- One length of a sounding string, pushed, turned and drawn by a chuck. Fourteen make up a string that reaches 10 m.
- The standard sets 19 mm diameter. The chuck's bore is 19.5 mm.
- The chuck grips with three 12 mm balls, 120° apart, centred 13 mm from the axis. Its top is 38 mm above the balls.
- Rods join end to end, and the lowest takes a screw point with a 20 mm long M14 male thread.
- The chuck's usable stroke is 769 mm.
- Loads are 1,000 N down, up to 3,300 N up, and 125 N m, always in the tightening direction.
- Soil, water and rough handling.
- 1,680 a year.

A 750 mm rod uses the stroke and leaves 19 mm spare. It is sawn from heat-treated 42CrMo4 bar, already 19 mm, so its outside needs no turning.

Both ends are tapped M14, 24 mm deep. A separate stud joins two rods, and the screw point fits the same thread.

Torque tightens each joint until the ends butt. The 0.5 mm chamfers are cut at a shallow angle to keep a butting ring of 112 mm². It sees an estimated 510 MPa at 125 N m, against a yield of about 750. The ends are ground square so that the whole ring bears.

Three grooves near the top take the balls. They are milled 2.5 mm deep and then hardened. Even the 14 mm core inside them would see only 16 × 125,000 / (π × 14³) = 232 MPa. With the balls at the grooves' lower ends, the rod stands 24 mm out of the chuck, ready for the next one.

CAD program (CadQuery, mm):

```python
"""Rod. M14 at both ends, and three hardened grooves for the chuck's balls."""

import math
import cadquery as cq

PITCH = {3: 0.5, 4: 0.7, 5: 0.8, 6: 1, 8: 1.25, 10: 1.5, 12: 1.75, 14: 2}
ROD_D = 19
ROD_L = 750
ROD_THREAD = 14
ROD_SPIGOT = 20
GROOVE_FROM, GROOVE_TO, BALL_D, BALL_R = 688, 712, 12, 13
ROD_CHAMFER, ROD_CHAMFER_ANGLE = 0.5, 30  # leaves the faced ends 112 mm2 to butt on: 510 MPa at the chuck's limit


def spun(points):
    """Revolves (radius, place along the axis) about the z axis."""
    return cq.Workplane("XZ").polyline(points).close().revolve(360, (0, 0), (0, 1))


def tapped(d, mouth, end):
    """Blind thread; the tap drill runs on for three pitches and ends in its point."""
    way, core = math.copysign(1, end - mouth), round(d - PITCH[d] + 0.01, 1) / 2
    floor = end + way * 3 * PITCH[d]
    return spun([(0, mouth), (d / 2, mouth), (d / 2, end), (core, end), (core, floor), (0, floor + way * 0.6 * core)])


r, end = ROD_D / 2, ROD_D / 2 - ROD_CHAMFER * math.tan(math.radians(ROD_CHAMFER_ANGLE))
rod = (
    spun([(0, 0), (end, 0), (r, ROD_CHAMFER), (r, ROD_L - ROD_CHAMFER), (end, ROD_L), (0, ROD_L)])
    .cut(tapped(ROD_THREAD, 0, ROD_SPIGOT + 4))
    .cut(tapped(ROD_THREAD, ROD_L, ROD_L - ROD_SPIGOT - 4))
)

r = BALL_D / 2
mid = r * math.sqrt(0.5)
groove = (
    cq.Workplane("XZ", origin=(BALL_R, 0, 0))
    .moveTo(0, GROOVE_FROM - r)
    .threePointArc((mid, GROOVE_FROM - mid), (r, GROOVE_FROM))
    .lineTo(r, GROOVE_TO)
    .threePointArc((mid, GROOVE_TO + mid), (0, GROOVE_TO + r))
    .close()
    .revolve(360, (0, 0), (0, 1))
)
for k in range(3):
    rod = rod.cut(groove.rotate((0, 0, 0), (0, 0, 1), 120 * k))

result = rod
```
